- Joins the two middle cable terminals, incoming and outgoing neutral, of an 80 A household meter. Nothing switches or measures this path. Limit: 3.5 A/mm².
- Datum: the meter's centre line (x = 0) and its lower cable face (y = 0). The terminals are at x = ±13.
- In each terminal a cage, 10.4 mm wide inside, presses the cable to the copper's back from y = 4 to 27. Two M5 screws bear on the front.
- The terminal block's upper wall, y = 33 to 35.5, has a slot 9.4 x 2.7 mm for each terminal.
- A plastic rib of the base, 40 mm wide, starts at y = 47.8. It may serve as a stop when fitters push cables in.
- Above the rib, live copper begins at y = 54; keep at least 5.5 mm away.
- Three thinner ribs of the base stand 0.2 mm behind the copper, at x = 0 and ±13, from y = 38.8 upwards.
- One 0.33 mm² wire takes neutral to the electronics.
- Make 200,000 a year.

Both neutral cables can share one flat piece of copper, so no joint lies between them. It is a U, blanked from 2.5 mm strip without a bend.

The legs are the terminals' tongues, 9.2 mm wide to pass the slots: 80 / 23 = 3.5 A/mm². Their tips taper to 7.6 mm to enter easily. The bridge is 10.7 mm deep, so it carries 80 / 26.75 = 3.0 A/mm².

The bridge ends at y = 47.7, against the base's rib, which takes the thrust of a cable being pushed in. That leaves 54 - 47.7 = 6.3 mm to the live copper, with the rib in between.

The wire is soldered into a 2 mm hole at one corner of the U. The current turns there and the copper is widest across the diagonal, so the hole leaves more section than a tongue has. The same hole guides the strip when the outline is blanked. One of the base's thin ribs stands 0.2 mm behind it, so neither wire nor solder may stand out at the back: the link is soldered lying flat on a ceramic plate.

CAD program (build123d, mm):

```python
"""Neutral link. The cable face, the brief's y = 0, is at Y = 27 here; Z = 0 is the copper's back."""

from contextlib import contextmanager
from build123d import *

LOW = 59
RIM = 3.5
PLAY = 0.2
POLE_PITCH = 26
POLES = [POLE_PITCH * (i - 1.5) for i in range(4)]
BLOCK_LOW = 27
BAR_T = 2.5
BAR_W = 12
TAB_W = 9.2
TAB_NOSE = (7.6, 2.5)
TAB_END = BLOCK_LOW + 1.5
BAR_START = LOW + RIM + PLAY
SOLDER_D = 2
NEUTRAL_TAP = (POLES[1], 69.5)
LINK_END = BAR_START + BAR_W


@contextmanager
def pad(start, end, draft=0, plane=Plane.XY, mode=Mode.ADD):
    """Extrudes the sketch drawn inside it from start to end; draft narrows it on the way."""
    with BuildSketch(plane.offset(start)) as sketch:
        yield
    faces = [face if end > start else -face for face in sketch.sketch.faces()]
    extrude(faces, abs(end - start), taper=draft, mode=mode)


def discs(d, *places, mode=Mode.ADD):
    with Locations(*places or [(0, 0)]):
        Circle(d / 2, mode=mode)


def shape(*corners, mode=Mode.ADD):
    """A polygon; a third number rounds that corner."""
    with BuildSketch() as sketch:
        Polygon(*[corner[:2] for corner in corners], align=None)
        for x, y, radius in (corner for corner in corners if len(corner) == 3):
            fillet(sketch.vertices().sort_by_distance((x, y, 0))[0], radius)
    add(sketch.sketch, mode=mode)


def mirrored(*half):
    return [*half, *[(-x, *rest) for x, *rest in reversed(half)]]


def tongue(x=0):
    """The tapered nose of a terminal's tongue, from left to right."""
    nose, length = TAB_NOSE
    return [(x - TAB_W / 2, TAB_END + length), (x - nose / 2, TAB_END), (x + nose / 2, TAB_END), (x + TAB_W / 2, TAB_END + length)]


def link_outline():
    inner, outer = POLES[2] - TAB_W / 2, POLES[2] + TAB_W / 2
    return mirrored((inner, BAR_START + 1.3, 1.3), *tongue(POLES[2]), (outer, LINK_END, 5))


with BuildPart() as link:
    with pad(0, BAR_T):
        shape(*link_outline())
        discs(SOLDER_D, NEUTRAL_TAP, mode=Mode.SUBTRACT)

result = link.part
```
